This electrode carries the current of a spot welder into the upper sheet. 300 are fitted to new machines each year, and users buy more as spares.

- It is clamped across the end of a 38 mm round arm, in a 16 mm round seat at a right angle to the arm's axis.
- The arm swings. At the moment of contact it slopes 9.1°, its front end high, and the contact point is 110 mm from the arm's axis, measured along the electrode.
- The sheet and the opposite electrode's face are then horizontal, and the faces must meet flat.
- The contact spot is 4 mm across.
- Force: 1,100 N when the current starts, up to 1,500 N after it.
- There is no water cooling. The user files the tip and slides the electrode forward as it wears.

On a 4 mm spot, 1,500 N makes about 120 MPa, hot. Plain copper would soften and spread, so the rod is hard-drawn chromium-zirconium copper, which keeps its hardness at higher temperature and still conducts well.

It is turned from 16 mm stock, so the clamped length needs no machining. A 20 mm cone leads down to the 4 mm tip: slim enough to mark a small spot, short enough to pass heat into the full rod.

The end face is milled 9.1° off square. Because the arm slopes by the same angle at contact, the face lands level on the sheet.

The length is 128 mm: 110 mm to the tip and 18 mm past the arm's axis, which fills the seat almost to the arm's far side. As the rod leans 9.1°, 1,500 N also pushes it sideways with 237 N, which bends it with about 54 MPa where it leaves the arm.

CAD program (CadQuery, mm):

```python
"""Upper electrode, drawn tip up: the contact point is the origin, the arm's axis crosses at z = -110, and +y points to the arm's front end."""

from math import asin, atan2, degrees, hypot
import cadquery as cq

ELECTRODE_D, TIP_D, TIP_L = 16, 4, 20
UPPER_ELECTRODE_L = 128
UPPER_TIP = 110
LOWER_TIP = 115
LOWER_Z = 762
ROCKER_Z = 935
REACH = 320.5
EDGE = 0.5


def turned(*profile):
    """Solid of revolution about z from its (radius, z) corners."""
    return cq.Workplane("XZ").polyline(profile).close().revolve(360, (0, 0), (0, 1))


TIP_SLANT = degrees(atan2(UPPER_TIP, REACH) + asin((LOWER_Z + LOWER_TIP - ROCKER_Z) / hypot(REACH, UPPER_TIP)))
TIP_STOCK = 1


def tip_radius(z):
    return TIP_D / 2 - z * (ELECTRODE_D - TIP_D) / 2 / TIP_L


def electrode(length, stock=0):
    r = ELECTRODE_D / 2
    return turned((0, stock), (0, -length), (r - EDGE, -length), (r, EDGE - length), (r, -TIP_L), (tip_radius(stock), stock))


above_slant = (
    cq.Workplane("XY")
    .box(ELECTRODE_D, ELECTRODE_D, ELECTRODE_D, centered=(True, True, False))
    .rotate((0, 0, 0), (1, 0, 0), TIP_SLANT)
)

result = electrode(UPPER_ELECTRODE_L, TIP_STOCK).cut(above_slant)
```
